Design the fixed half of a rotary injection valve. Six 1/16 inch tube ends with 10-32 coned fittings (nut hexagon 6.35 mm) connect to it, and a PEEK rotor seal slides on its face.

Datum: the plane where stator and seal touch. The seal is 16 mm across. Its grooves run on a 4 mm circle and each joins two openings 60 degrees apart. The valve body is 42 mm across with a 25 mm bore, and its end face stands 4 mm forward of datum. It has three M4 threads, 13 mm deep, on a 34 mm circle, 30 degrees off an opening.

Springs push the seal forward with 1,530 N when the stator's face is exactly at datum, so that position must be adjustable. The liquid is at 400 bar: water, alcohols, acetonitrile. 200 a year.

If pressure crept over the whole 16 mm seal, it would lift it with 8,000 N. So only a boss of 6.5 mm, 0.5 mm high, touches: 33.2 mm² x 40 MPa = 1,330 N, below the springs' 1,530 N. The boss is lapped flat.

Six fittings cannot stand on a 4 mm circle. I tilt the ports outwards by 30 degrees, which puts their mouths on an 18.5 mm circle, 9.25 mm apart, with room for the nuts. A 0.5 mm passage, 3 mm long, joins each port to the face.

A 24.94 mm spigot centres the part in the body. The 5 mm flange stays 1 mm off the body's end. Three 4.5 mm holes take the M4 screws, and three M4 threads between them take set screws that push on the body and set the gap, and so the spring load.

316 stainless bears the solvents. It is turned first, then all ports are milled with one program.

CAD program (build123d, mm):

```python
"""Stator."""

from math import cos, radians, sin, tan
from build123d import *

M4_HOLE = 4.5
HP_THREAD = 4.83
HP_CORE = 4.05
HP_PILOT = 1.65
HP_CONE = 40
HP_CONE_AT = 6.2
HP_DEPTH = 11.5
VALVE_R = 21
VALVE_BORE = 25
VALVE_BOLTS = 17
FLANGE_Z = (5, 10)
PORT_CIRCLE = 2
PORT_TILT = 30
PORT_MOUTH = 14.5


def ring(radius, start=30):
    return [Rot(0, 0, start + 120 * i) * Pos(radius, 0) for i in range(3)]


STATOR_PORTS = [Rot(0, 0, -60 * i) * Pos(PORT_CIRCLE, 0) * Rot(0, PORT_TILT, 0) * Pos(0, 0, PORT_MOUTH) for i in range(6)]


def drills(places, d, depth=6):
    return [place * Pos(0, 0, -depth) * Solid.make_cylinder(d / 2, depth) for place in places]


def turned(outline, bore=0):
    """A round piece from its outline of (radius, z)."""
    with BuildPart() as piece:
        with BuildSketch(Plane.XZ):
            Polygon((bore / 2, outline[0][1]), *outline, (bore / 2, outline[-1][1]), align=None)
        revolve(axis=Axis.Z)
    return piece.part


def tube(d, bore, start, end):
    return turned([(d / 2, start), (d / 2, end)], bore)


def coned_port():
    cone = (HP_CORE - HP_PILOT) / 2 / tan(radians(HP_CONE / 2))
    return turned([(HP_PILOT / 2, -HP_DEPTH), (HP_PILOT / 2, -HP_CONE_AT - cone), (HP_CORE / 2, -HP_CONE_AT), (HP_CORE / 2, -5), (HP_THREAD / 2, -5), (HP_THREAD / 2, 1)])


MOUTH_R, MOUTH_Z = PORT_CIRCLE + PORT_MOUTH * sin(radians(PORT_TILT)), PORT_MOUTH * cos(radians(PORT_TILT))
STATOR = [(3.25, 0), (3.25, 0.5), (VALVE_BORE / 2 - 0.03, 0.5), (VALVE_BORE / 2 - 0.03, FLANGE_Z[0]), (VALVE_R, FLANGE_Z[0]), (VALVE_R, FLANGE_Z[1]), (13, FLANGE_Z[1])]
STATOR += [(r, MOUTH_Z + (MOUTH_R - r) * tan(radians(PORT_TILT))) for r in (13, 5)]
STATOR_BOLTS, STATOR_JACKS = ([Pos(0, 0, FLANGE_Z[1]) * place for place in ring(VALVE_BOLTS, start)] for start in (30, 90))

with BuildPart() as stator:
    add(turned(STATOR))
    with Locations(STATOR_PORTS):
        add([coned_port(), tube(0.5, 0, -PORT_MOUTH - 0.5, -HP_DEPTH)], mode=Mode.SUBTRACT)
    add(drills(STATOR_BOLTS, M4_HOLE) + drills(STATOR_JACKS, 4), mode=Mode.SUBTRACT)

result = stator.part
```
